A wide sowing frame rolls 5 degrees each way on a fore-and-aft pin under its hitch. This part belongs to the hitch: two springs centre the frame on it, and it stops the roll.

Datum: the springs' common axis, 265 mm above the pin; y forward, z up.
- Hitch plate: rear face at y = 50, 80 mm high about the datum.
- Springs: 40 mm outside diameter, 115 mm long when free. On welded pegs of 25 mm they press from left and right, between this part and the frame's yoke, whose inner faces stand 98 mm to each side.
- The yoke's back is a 5 mm plate from y = -37 to -42. Its slot, 68 mm wide and 32 mm high, is the stop's other half.
- Load: 1 kN up or down at the frame's end, 1.3 m from the pin.

The load makes 1,300 N·m about the pin. The tip meets the slot 275 mm above the pin, so the stop takes 4.7 kN sideways, 87 mm behind the hitch plate.

That calls for thickness. At 20 mm thick and 64 mm high, the root sees 96 MPa; a 12 mm plate would see about 270, too much for a stop that is knocked all day. I laser-cut it from S355 and weld it on edge to the hitch plate.

The body tapers to 48 mm, still enough for the whole end of each spring to seat on its flat sides. At y = -26 it steps down to a tip 20 mm high, which passes the slot with 6 mm above and below. The tip runs to y = -50, 8 mm beyond the yoke, so it can't slip out. With 20 mm of tip in the 68 mm slot, the roll ends at 5 degrees.

The model, in FreeCAD:

```python
"""Spring tongue, drawn flat: x is the brief's y (forward) and y its z (up), both from the springs' axis; z runs to the right from its left side."""

import FreeCAD as App
import Part
from FreeCAD import Vector

HITCH_WEBS = (-670, -600)
SPRING_AT = (-650, 795)
TONGUE_T = 20


def plate(points, t):
    """A flat piece through corners (u, v) or (u, v, radius)."""
    corners = [Vector(p[0], p[1], 0) for p in points]
    flat = Part.Face(Part.makePolygon(corners + corners[:1])).extrude(Vector(0, 0, t))
    for r in sorted({p[2] for p in points if len(p) > 2}, reverse=True):
        middles = [Vector(p[0], p[1], t / 2) for p in points if len(p) > 2 and p[2] == r]
        edges = [e for e in flat.Edges if any(e.CenterOfMass.distanceToPoint(m) < 0.01 for m in middles)]
        flat = flat.makeFillet(r, edges)
    return flat


y = HITCH_WEBS[1] - SPRING_AT[0]

result = plate([(y, -32), (y, 32), (-26, 24, 4), (-26, 10, 2), (-50, 10), (-50, -10), (-26, -10, 2), (-26, -24, 4)], TONGUE_T)
Part.show(result)
```
